Base of a pool cleaning robot; everything else is fixed to it. 30,000 a year.
- Datum: x from the middle plane, y rearward, z up from the pool floor.
- Wheel bushes: 23 mm keyed spigots, shoulders at x ±139, axes y ±98, z 80; 4.2 mm screws.
- Idler gears: bore 20.4, axis y 0, z 80.
- Drive shafts, 8 mm: y 44.9, z 129.9. Tie screws: y 33.2, z 116.9.
- Brush bushes, 23.6 mm: (y, z) = (-147.9, 54.6) and (-106.8, 24.7). The first brush reaches out through the nose: stars 46 mm across and 10 wide at x ±25 and ±99, with ribs 34 mm across between them. The second brush, 53 mm across, drops out downward.
- Lid pins, 5 mm: y -165, z 88.5.
- Sealed box on ballast: seats at z 22, x ±80, y 22 and 62.
- Top: seats (±112, -28, 188) and (±70, 124, 150).
- Filter tub: z 52.5, inlet 166 × 20 at y -66; 3.5 mm screws at (±40, -46.6).
- Scraper, 184 mm long: seat at z 17.5, y -45; 2.9 mm screws at x 0 and ±65.
- Side cheeks, with covers over them from x ±154.5: 3.5 mm screws, seats at x ±152, (y, z) = (0, 144), (±150, 118), (±70, 22).
- Lifted at the top with 150 N; must flood and drain. Chlorinated water, sun.

So many axes must keep their distances that I put them all in one moulding. ASA stands the sun. The cavity forms the underside, and two slides form the outer faces of the side walls with all their bosses, so each side's wheel, idler and brush centres come from one piece of steel.

The bottom is 3 mm thick. The side walls are 3.4 mm at the foot and thin upward with 0.55° of draft. The wheel bushes sit in keyed sockets in 29 mm bosses, and the idlers turn on hollow stubs.

The top stands on four hollow towers with 2.5 mm walls, screwed from below. Even the whole lift of 150 N on one tower would be only some 1.3 MPa, so the draft sets their diameter, not the load. A slot beside each tower screw lets the trapped air out.

The box's four screw holes are only 4.5 mm for 4.2 mm screws, because play there would move the pinions out of mesh. Nine slots of 46 × 8 mm drain the hull, and a larger opening lets the brush drop out.

The model, in FreeCAD:

```python
"""Chassis."""

import FreeCAD as App
import Part
from FreeCAD import Vector
from math import cos, radians, sin, tan


def polar(centre, radius, angle):
    return centre[0] + radius * cos(radians(angle)), centre[1] + radius * sin(radians(angle))


def lean(height, draft=1.0):
    return abs(height) * tan(radians(draft))


def span(middle, size):
    return middle - size / 2, middle + size / 2


def both(*points):
    """Each point, and its mirror image across the middle plane."""
    return [(s * x, *rest) for x, *rest in points for s in (1, -1)]


WALL = 2.5
SEAT_DRAFT = 0.55  # on fits and pilot holes
COVE, BOSS_COVE, RIB_COVE = 1.5, 1, 0.7  # radii of inside corners: hull and towers; inner walls and side bosses; small bosses
PILOT = {2.9: 2.3, 3.5: 2.8, 4.2: 3.4}  # for ISO 7049 tapping screws
CLEAR = {2.9: 3.3, 3.5: 4.0, 4.2: 4.8}
TYRE_R = 80
AXLE_Y = 98
AXLE_Z = TYRE_R
BUSH_SEAT_R = 11.5
BUSH_FLAT = 10.3
HULL_Y, HULL_Z, HULL_R, HULL_WALL = 99, 82, 72, 3
FLOOR_Z = HULL_Z - HULL_R
FLOOR_TOP = FLOOR_Z + HULL_WALL
NOSE_RIM_Z = HULL_Z - 1
HULL_RIM, SPRUE_AT = 1.05, (0, 30)
WALL_IN_X, WALL_X, WALL_DRAFT = 128.6, 132, 0.55  # side walls of the chassis
LEDGE_X = 152
COVER_X = LEDGE_X + WALL
COVER_SCREWS = [(0, 144), *both((150, 118), (70, 22))]  # y, z; all but the first lie behind the wheels
TOWERS = {"front": (112, -28, 188), "rear": (70, 124, 150)}  # x, y, top
TOWER_FOOT_D, TOWER_DRAFT = {"front": 25, "rear": 23}, 1.15
HINGE = (-165, 88.5)
HINGE_D = 5
HINGE_BOSS_X = 146
MODULE = 2
FACE = 8
SHIFT = 0.3
PINION_TEETH, IDLER_TEETH, WHEEL_TEETH = 12, 54, 44
GEAR_X = 142
COLLAR_X = 139
IDLER_STUB_R = 10
IDLER_AT = (0, AXLE_Z)
PINION_ANGLE = 48
PINION_AT = polar(IDLER_AT, MODULE * ((PINION_TEETH + IDLER_TEETH) / 2 + 2 * SHIFT) - 0.1, PINION_ANGLE)
BRUSH_REACH = MODULE * (PINION_TEETH + WHEEL_TEETH) / 2
AXLES = {"front": (-AXLE_Y, AXLE_Z), "rear": (AXLE_Y, AXLE_Z)}
BRUSH_ANGLES = {"nose": 207, "floor": 261}  # the second scrubs the floor just ahead of the intake
BRUSHES = {name: polar(AXLES["front"], BRUSH_REACH, angle) for name, angle in BRUSH_ANGLES.items()}
STAR_W = 10
STAR_XS = (25, 99)
CORE_X = (0.9, 127)
PLUG_R = 9.5
BRUSH_SEAT_R = 11.8
BRUSH_SLOT_X = 106.5
BRUSH_SLOT_Y = (-135.2, -79.2)
CRADLE_X = (107.2, 109.6)
INTAKE_Y = -66
INTAKE_L = 166
INTAKE_W = 20
BAY_Z = (52.5, 154)
BAY_SCREWS = both((40, -46.6))
BAR_XS = (-65, 0, 65)
SCRAPER_Y = -45
SCRAPER_Z = 17.5
SCRAPER_L = 184
DRAINS = [(x, y) for x in (-52, 0, 52) for y in (-20, -6, 94)]
BOX_FEET = both((80, 22), (80, 62))
BALLAST_Z = 22
SHAFT_D = 8
TIE_REACH = 17.5
TIE_AT = polar(PINION_AT, -TIE_REACH, PINION_ANGLE)
YZ = App.Placement(Vector(0, 0, 0), App.Rotation(Vector(1, 1, 1), 120))  # turns x, y, z into y, z, x


def post(d, z0, z1, at=(0, 0), draft=0.75):
    """A boss or a cored hole: d across at z0, with draft toward z1."""
    (low, r_low), (high, r_high) = sorted([(z0, d / 2), (z1, d / 2 - lean(z1 - z0, draft))])
    base = Vector(at[0], at[1], low)
    if draft:
        return Part.makeCone(r_low, r_high, high - low, base)
    return Part.makeCylinder(r_low, high - low, base)


def pilot(screw, mouth, floor, at=(0, 0)):
    """The cored hole for a tapping screw; it has its size halfway down."""
    return post(PILOT[screw] + lean(floor - mouth, SEAT_DRAFT), mouth, floor, at, SEAT_DRAFT)


def crosswise(shape):
    """The shape turned from z to x."""
    return shape.transformed(YZ.toMatrix())


def cross_post(d, x0, x1, at, draft=0.75):
    """The same along x, through (y, z)."""
    return crosswise(post(d, x0, x1, at, draft))


def belt(arcs):
    """A closed outline: arcs, joined by straight lines."""
    edges = []
    for a, b in zip(arcs, arcs[1:] + arcs[:1]):
        edges.append(a)
        p, q = a.valueAt(a.LastParameter), b.valueAt(b.FirstParameter)
        if (p - q).Length > 1e-4:
            edges.append(Part.makeLine(p, q))
    return Part.Wire(edges)


def rectangle(x0, x1, y0, y1, z, r=0):
    """A rectangle at z, with corners of radius r."""
    if not r:
        return Part.makePolygon([Vector(x, y, z) for x, y in ((x0, y0), (x1, y0), (x1, y1), (x0, y1), (x0, y0))])
    # The corners and the side at y1 are splines, so that a fillet runs along them in one sweep
    arcs = []
    for x, y, a in ((x1 - r, y1 - r, 0), (x0 + r, y1 - r, 90), (x0 + r, y0 + r, 180), (x1 - r, y0 + r, 270)):
        circle = Part.Circle(Vector(x, y, z), Vector(0, 0, 1), r)
        corner = Part.ArcOfCircle(circle, radians(a), radians(a + 90))
        arcs.append(corner.approximateBSpline(1e-7, 16, 14, "C1").toShape())
    side = Part.makeLine(arcs[0].valueAt(arcs[0].LastParameter), arcs[1].valueAt(arcs[1].FirstParameter))
    side = side.Curve.toBSpline(side.FirstParameter, side.LastParameter).toShape()
    return belt([arcs[0], side, *arcs[1:]])


def block(xs, ys, z0, z1, draft=0.75, corner=0):
    """A pad, rib or pocket with this plan at z0, and draft toward z1."""
    (x0, x1), (y0, y1) = sorted(xs), sorted(ys)
    if not draft:
        return Part.makeBox(x1 - x0, y1 - y0, abs(z1 - z0), Vector(x0, y0, min(z0, z1)))
    plans = []
    for z, inset in ((z0, 0), (z1, lean(z1 - z0, draft))):
        r = max(corner - inset, 0.5) if corner else 0
        plans.append(rectangle(x0 + inset, x1 - inset, y0 + inset, y1 - inset, z, r))
    return Part.makeLoft(plans, True, True)


def across(points, x0, x1):
    """A section through (y, z), drawn along x."""
    outline = Part.makePolygon([Vector(x0, y, z) for y, z in points + points[:1]])
    return Part.Face(outline).extrude(Vector(x1 - x0, 0, 0))


def rounded(body, radius, end=0, axis=Vector(0, 0, 1)):
    """The body with a round edge at its lower (0) or upper (-1) end."""
    face = sorted(body.Faces, key=lambda f: f.CenterOfMass.dot(axis))[end]
    return body.makeFillet(radius, face.OuterWire.Edges)


def roots(part, features):
    """The inside corners in which the features last added meet the part."""
    boxes = []
    for feature in features:
        box = feature.BoundBox
        box.enlarge(0.1)
        boxes.append((feature, box))
    seen, found = {}, []
    for face in part.Faces:
        for edge in face.Edges:
            if edge.Degenerated:
                continue
            middle = edge.valueAt((edge.FirstParameter + edge.LastParameter) / 2)
            normal = face.normalAt(*face.Surface.parameter(middle))
            key = edge.hashCode()
            if key not in seen:
                seen[key] = normal
                continue
            other = seen[key]
            if normal.cross(other).Length < 0.4:
                continue
            if not any(box.isInside(middle) and feature.isInside(middle, 0.01, True) for feature, box in boxes):
                continue
            # Beside an inside corner, a step out of one face leads into the material behind the other
            if part.isInside(middle + (normal - other) * 0.02, 1e-6, False):
                found.append(edge)
    return found


def arc(x, centre, radius, a0, a1):
    return Part.Arc(*[Vector(x, *polar(centre, radius, a)) for a in (a0, (a0 + a1) / 2, a1)]).toShape()


def hull_arcs(x, radius):
    return [arc(x, (-HULL_Y, HULL_Z), radius, 270, 90), arc(x, (HULL_Y, HULL_Z), radius, 90, -90)]


def prism(radius, x0, x1):
    """The hull's section with this radius, drawn along x."""
    return Part.Face(belt(hull_arcs(x0, radius))).extrude(Vector(x1 - x0, 0, 0))


def flatted(d, flat, z0, z1, draft=0.0):
    """A D-section, its flat toward +x."""
    return post(d, z0, z1, draft=draft).common(block((-d, flat), (-d, d), z0, z1, draft))


def hull_room():
    """The inside of the chassis, between its side walls."""
    flare = lean(200, WALL_DRAFT)
    low, high = WALL_IN_X - flare, WALL_IN_X + flare
    section = [(-low, FLOOR_TOP - 200), (low, FLOOR_TOP - 200), (high, FLOOR_TOP + 200), (-high, FLOOR_TOP + 200), (-low, FLOOR_TOP - 200)]
    between = Part.Face(Part.makePolygon([Vector(x, -200, z) for x, z in section])).extrude(Vector(0, 400, 0))
    above = across([(-200, NOSE_RIM_Z), (0, NOSE_RIM_Z), (0, HULL_Z), (200, HULL_Z), (200, 200), (-200, 200)], -WALL_X, WALL_X)
    tub = prism(HULL_R - HULL_WALL, -WALL_X, WALL_X).common(between)
    tub = tub.makeFillet(COVE, [e for e in tub.Edges if e.BoundBox.XLength < 10])  # the outlines of both ends
    return tub.fuse(above.common(between)).removeSplitter()


def towers(inset):
    """Hollow posts that carry the top, and the four that carry the sealed box; each is screwed from below."""
    tall = [post(TOWER_FOOT_D[end] - 2 * inset, FLOOR_Z - inset, top - inset, (s * x, y), TOWER_DRAFT) for end, (x, y, top) in TOWERS.items() for s in (1, -1)]
    return tall + [post(17 - 2 * inset, FLOOR_Z - inset, BALLAST_Z - inset, at, 2) for at in BOX_FEET]


def within_hull(*features):
    """Posts and ribs, cut off where they enter the hull's bottom."""
    limit = prism(HULL_R - 1, -WALL_X, WALL_X).fuse(block((-WALL_X, WALL_X), (-150, 150), HULL_Z, 200, 0)).removeSplitter()
    return [s for feature in features for s in feature.common(limit).Solids]


def intake(grow, z0, z1):
    """The way up from the floor; it has its size where the filter bay takes it over from the chassis."""
    flare = grow + (BAY_Z[0] - z0) * tan(radians(0.75))
    return block(span(0, INTAKE_L + 2 * flare), span(INTAKE_Y, INTAKE_W + 2 * flare), z0, z1, corner=3 + flare)


def scraper_channel(grow):
    return block(span(0, SCRAPER_L + 1.4 + 2 * grow), (SCRAPER_Y - 8 - min(grow, 1.5), SCRAPER_Y + 5.6 + grow), FLOOR_Z - 1, SCRAPER_Z + grow, 1)


def brush_slot():
    """The floor brush drops out through it, once its two gears are drawn."""
    return [block(span(0, 2 * BRUSH_SLOT_X), BRUSH_SLOT_Y, FLOOR_Z - 1, 32), block(span(0, 2 * CORE_X[1] + 1.4), span(BRUSHES["floor"][0], 16), FLOOR_Z - 1, FLOOR_TOP + 3)]


def nose_windows():
    """Where stars and ribs reach out of the nose."""
    stars = [block(span(s * x, STAR_W + 5), (-180, -144), 20, 72, 1) for x in STAR_XS for s in (1, -1)]
    return stars + [block([s * x for x in STAR_XS], (-179, -150.5), 21, 61, 1) for s in (1, -1)]


def wall_holes(s):
    """What the slide of one side cores through its wall."""
    inner, outer = s * (WALL_IN_X - 3), s * (COLLAR_X + 1)
    return [*[cross_post(2 * BRUSH_SEAT_R + 2 * lean(1, SEAT_DRAFT), outer, inner, at, SEAT_DRAFT) for at in BRUSHES.values()],
            cross_post(HINGE_D - 0.08, s * HINGE_BOSS_X, inner, HINGE, 0), cross_post(CLEAR[3.5], outer, inner, TIE_AT, 0)]


part = prism(HULL_R, -WALL_X, WALL_X)
part = part.fuse([prism(HULL_R + HULL_RIM, s * (WALL_X - 1.5), s * WALL_X) for s in (1, -1)]).removeSplitter()  # rims that close the gap to the cheeks
part = part.fuse(post(10, FLOOR_Z + 1, FLOOR_Z - HULL_RIM, SPRUE_AT, 10)).removeSplitter()  # pad for the sprue
part = part.cut(hull_room())
for x in (-90, 0, 90):  # ribs that bear the back shell's lower edge
    rib = block(span(x, 2.6), (162, 172), 45, HULL_Z, 0.6).common(prism(HULL_R - 1, -WALL_X, WALL_X))
    part = part.fuse(rib).removeSplitter()
    part = part.fuse(block(span(x, 1.8), (162.5, HULL_Y + HULL_R - WALL - 0.4), HULL_Z, HULL_Z + 5, 3)).removeSplitter()

# The walls before and behind the floor brush, and the cradles that hold the nose brush until its gears are in
(y, z), flare = BRUSHES["nose"], lean(BAY_Z[0] - FLOOR_Z, 0.75)
front = INTAKE_Y - INTAKE_W / 2 - WALL
walls = [block(span(0, 2 * WALL_X - 2), ys, FLOOR_Z, top) for ys, top in (((front - flare, front + 2 + flare), BAY_Z[0]), ((BRUSH_SLOT_Y[0] - 3, BRUSH_SLOT_Y[0] - 0.3), 30))]
cradles = [block([s * x for x in CRADLE_X], (-170, BRUSH_SLOT_Y[0] - 1), 18, z - 4.5, 0.55).cut(cross_post(2 * PLUG_R + 1.4, -WALL_X, WALL_X, (y, z), 0)) for s in (1, -1)]
features = within_hull(*walls, intake(WALL, FLOOR_Z, BAY_Z[0]), scraper_channel(WALL))
part = part.fuse(features).removeSplitter()
part = part.makeFillet(BOSS_COVE, roots(part, features))
features = within_hull(*towers(0))
part = part.fuse(features).removeSplitter()
part = part.makeFillet(COVE, roots(part, features))
part = part.fuse(within_hull(*cradles)).removeSplitter()
part = part.cut([*[rounded(hollow, BOSS_COVE, -1) for hollow in towers(WALL)], intake(0, FLOOR_Z - 1, BAY_Z[0] + 1), rounded(scraper_channel(0), RIB_COVE, -1), *brush_slot()])
part = part.cut(nose_windows())

# Drain slots, and bosses for the scraper and the filter bay
part = part.cut([block(span(x, 46), span(y, 8), FLOOR_Z - 1, FLOOR_TOP + 1, corner=3) for x, y in DRAINS])
features = [post(6.4, SCRAPER_Z + 1, SCRAPER_Z + 12, (x, SCRAPER_Y)) for x in BAR_XS] + [post(8, SCRAPER_Z + 1, BAY_Z[0], at, 0.55) for at in BAY_SCREWS]
part = part.fuse(features).removeSplitter()
part = part.makeFillet(RIB_COVE, roots(part, features))
part = part.cut([pilot(2.9, SCRAPER_Z, SCRAPER_Z + 10, (x, SCRAPER_Y)) for x in BAR_XS])
part = part.cut([hole for at in BAY_SCREWS for hole in (pilot(3.5, BAY_Z[0], BAY_Z[0] - 13, at), post(3.8, SCRAPER_Z, BAY_Z[0] - 15, at))])
for x, y, top in TOWERS.values():  # each screw's hole has a slot that lets the tower's air out past the head
    part = part.cut([hole for s in (1, -1) for hole in (post(CLEAR[4.2], top + 1, top - 4, (s * x, y), 0), block(span(s * x, 1.6), (y - 5.8, y), top + 1, top - 4, 0))])
part = part.cut([post(4.5, BALLAST_Z + 1, BALLAST_Z - 4, at, 0) for at in BOX_FEET])  # close, to keep the pinions in mesh

for s in (1, -1):
    root, floor = s * (WALL_X - 1), min(s, 0)
    features = [*[cross_post(2 * BUSH_SEAT_R + 6, root, s * COLLAR_X, at) for at in AXLES.values()],
                *[cross_post(2 * BRUSH_SEAT_R + 4.6, root, s * COLLAR_X, at) for at in BRUSHES.values()],
                *[cross_post(8, root, s * LEDGE_X, at) for at in COVER_SCREWS],
                cross_post(11, root, s * HINGE_BOSS_X, HINGE),
                cross_post(2 * IDLER_STUB_R + 3, root, s * (GEAR_X - 3.3), IDLER_AT)]
    part = part.fuse(features).removeSplitter()
    part = part.makeFillet(BOSS_COVE, roots(part, features))
    part = part.fuse(cross_post(2 * IDLER_STUB_R + 0.2, root, s * (COVER_X - 0.3), IDLER_AT, 0.55)).removeSplitter()
    for at in AXLES.values():  # a keyed socket for the wheel's bush, and in it the boss for the wheel's screw
        socket = flatted(2 * BUSH_SEAT_R + 0.1, BUSH_FLAT + 0.05, s * COLLAR_X, s * WALL_X, SEAT_DRAFT)
        place = YZ * App.Placement(Vector(at[0], at[1], 0), App.Rotation(Vector(0, 0, 1), 90))
        part = part.cut(rounded(socket, 0.6, floor).transformed(place.toMatrix()))
    features = [cross_post(9.2, root, s * (GEAR_X + FACE), at) for at in AXLES.values()]
    part = part.fuse(features).removeSplitter()
    part = part.makeFillet(BOSS_COVE, roots(part, features))
    part = part.cut([*wall_holes(s), rounded(cross_post(2 * IDLER_STUB_R - 4.6, s * COVER_X, s * WALL_X, IDLER_AT), BOSS_COVE, floor, Vector(1, 0, 0)),
                     *[crosswise(pilot(4.2, s * (GEAR_X + FACE), s * (WALL_X + 1), at)) for at in AXLES.values()],
                     *[crosswise(pilot(3.5, s * LEDGE_X, s * WALL_X, at)) for at in COVER_SCREWS],
                     block((s * (WALL_IN_X - 3), s * (WALL_X + 3)), span(PINION_AT[0], SHAFT_D + 4), 160, PINION_AT[1] - 6, 1)])

result = part.removeSplitter()
Part.show(result)
```
